The front of a robot's vertical slide needs a shield that keeps adhesive and fingers off its rods and bushes. Heights are from the foot of the slide's lower block.

- Two fixed blocks, 88 mm wide, stand at heights 0 to 32 and 142 to 174 mm. Their upright edges are rounded to 2 mm.
- Each has an M3 thread in both sides, 5.5 mm behind its front face, at heights 16 and 158.
- A frame moves round the blocks, 100 mm up and down. Its side bars are 51.5 mm from the centre and begin 6.5 mm behind the blocks' front face. They alone join the frame to its lifting screw, and can be unscrewed while the rods stay in place. Its foot rises to height -5 and its head comes down to 201.
- A cartridge cap passes 4.5 mm in front of the blocks.
- The shield must come off without disturbing the frame's guides.
- It has a painted, visible face and carries no load. The yearly need is 25.

The moving frame leaves little room, so the cover is a thin channel: 1.5 mm aluminium 5052-H32, cut by laser and bent twice.

Its legs are 199 mm high, from the blocks' foot to 2 mm below the frame's head at its lowest. In front it takes 1.5 mm of the 4.5 mm, which leaves 3 mm to the cartridge cap.

A front no higher than the legs would leave up to 105 mm of rod bare below it with the frame down, and up to 102 mm above it with the frame up. The frame's foot and head begin 6.5 mm behind the blocks' front face, so the front runs on past the legs as two flat flaps, 84 mm wide. They lie inside the bends and need no relief cuts. The upper flap ends at height 303, 2 mm past the head's underside at its highest. A push of 10 N at its end bends it about 2 mm, which keeps it off the head. The lower flap ends at -45, because the clamp that holds the cartridge rises to -50.

Up to 60 mm of rod is still bare below the cover with the frame down, so the need is only partly met there. Fingertips can also get in beside the flaps, and fingers from behind. The foot closes to 5 mm below the legs and the head to 2 mm above them, the foot passes 6.5 mm behind the lower flap's edge, the cartridge cap passes 3 mm in front of that edge, and the cartridge's clamp stops 5 mm below it. Each can crush a finger. So the robot may run only behind a guard door or light curtain that stops it, and adhesive on the bare rods must be wiped off with the robot stopped.

Before the cover is taken off or a cartridge is changed, the table is sent to the back and the frame lowered, which brings the cartridge cap clear below the lower flap.

Inside it is 88.5 mm wide. The 0.25 mm at each side takes up scatter in the bends and the paint. Outside it measures 91.5 mm, so each side bar passes 5.75 mm away, with room for low screw heads.

The legs are 15 mm deep, which takes them 8 mm past the side threads. Those holes lie close to the bends and would pull out of shape, so they are drilled after bending. Four M3 screws hold the cover, and its face stays free of fasteners. The side bars partly hide the screws, so each bar comes off before the two screws behind it are undone. Only one bar may be off at a time: with both off, nothing holds the frame up and it drops.

CAD program (build123d, mm):

```python
"""Z cover. z is the height from the lower block's foot; y = 0 lies on the rods' axis, 18.5 behind the blocks' front face, which looks toward -y."""

from build123d import *

UP = (0, 0, 1)
LEFT = (-1, 0, 0)
REAR = (0, 1, 0)
CUT = Mode.SUBTRACT


def pair(half, middle=0):
    return (middle - half, middle + half)


def grid(xs, ys, zs):
    """All points whose coordinates are these numbers or lists of numbers."""
    xs, ys, zs = (v if isinstance(v, (tuple, list)) else (v,) for v in (xs, ys, zs))
    return [(x, y, z) for x in xs for y in ys for z in zs]


CLEARANCE = {3: 3.4, 4: 4.5, 5: 5.5, 6: 6.6}
Z_BLOCK_W = 88
Z_BLOCK_H = 32
Z_BLOCK_Y = (-18.5, 59)
UPPER_Z = 142
Z_COVER_T, Z_COVER_H, Z_COVER_LEG, Z_COVER_SCREW_Y = 1.5, 199, 15, -13
Z_COVER_IN = Z_BLOCK_W / 2 + 0.25  # room for the bends' scatter and the paint
Z_FLAP_W, Z_FLAP_Z = 84, (-45, 303)  # inside the bends; the cartridge's clamp rises to -50, and the head's underside to 301


def facing(way, points):
    """Places at the points, each with its z pointing that way."""
    return [Location(Plane(p, z_dir=way)) for p in points]


def turned(profile):
    """A solid about z from its (radius, z) outline."""
    return Solid.revolve(Face(Wire.make_polygon([(r, 0, z) for r, z in profile])), 360, Axis.Z)


def rounded(xs, ys, radius=0):
    """A rectangle between two x and two y."""
    with BuildSketch() as shape:
        with Locations((sum(xs) / 2, sum(ys) / 2)):
            Rectangle(abs(xs[1] - xs[0]), abs(ys[1] - ys[0]))
        if radius:
            fillet(shape.vertices(), radius)
    return shape.sketch


def bosses(way, points, profile, mode=Mode.ADD):
    with Locations(*facing(way, points)):
        add(turned(profile), mode=mode)


def holes(way, points, *steps):
    """Sinks a hole of (diameter, depth) steps at each point of a face that looks that way."""
    outline = [(d / 2, -depth) for d, depth in steps]
    bosses(way, points, [(0, 0), *outline] + ([(0, outline[-1][1])] if outline[-1][0] else []), CUT)


def drilled(way, points, d, depth):
    holes(way, points, (d, 0), (d, depth))


def channel(width, height, t, radius):
    """The section of a sheet bent to a U that is open toward -y, with its back on y = 0."""
    with BuildSketch() as shape:
        add(rounded(pair(width / 2), (-2 * height, 0), radius + t))
        add(rounded(pair(width / 2 - t), (-2 * height, -t), radius), mode=CUT)
        add(rounded(pair(width), (-3 * height, -height)), mode=CUT)
    return shape.sketch


Z_COVER_SCREWS = grid(Z_COVER_IN + Z_COVER_T, Z_COVER_SCREW_Y, (Z_BLOCK_H / 2, UPPER_Z + Z_BLOCK_H / 2))


def on_side(side, points):
    return [(side * x, y, z) for x, y, z in points]


with BuildPart() as cover:
    section = Plane((0, Z_BLOCK_Y[0] - Z_COVER_T, 0), x_dir=LEFT, z_dir=UP)
    extrude(section * channel(2 * (Z_COVER_IN + Z_COVER_T), Z_COVER_LEG, Z_COVER_T, Z_COVER_T), amount=Z_COVER_H, dir=UP)
    # The front runs on past the legs, before the frame's foot and head
    extrude(Plane.XZ.offset(Z_COVER_T - Z_BLOCK_Y[0]) * rounded(pair(Z_FLAP_W / 2), Z_FLAP_Z, 4), amount=Z_COVER_T, dir=REAR)
    for side in (-1, 1):
        drilled((side, 0, 0), on_side(side, Z_COVER_SCREWS), CLEARANCE[3], Z_COVER_T)

result = cover.part
```
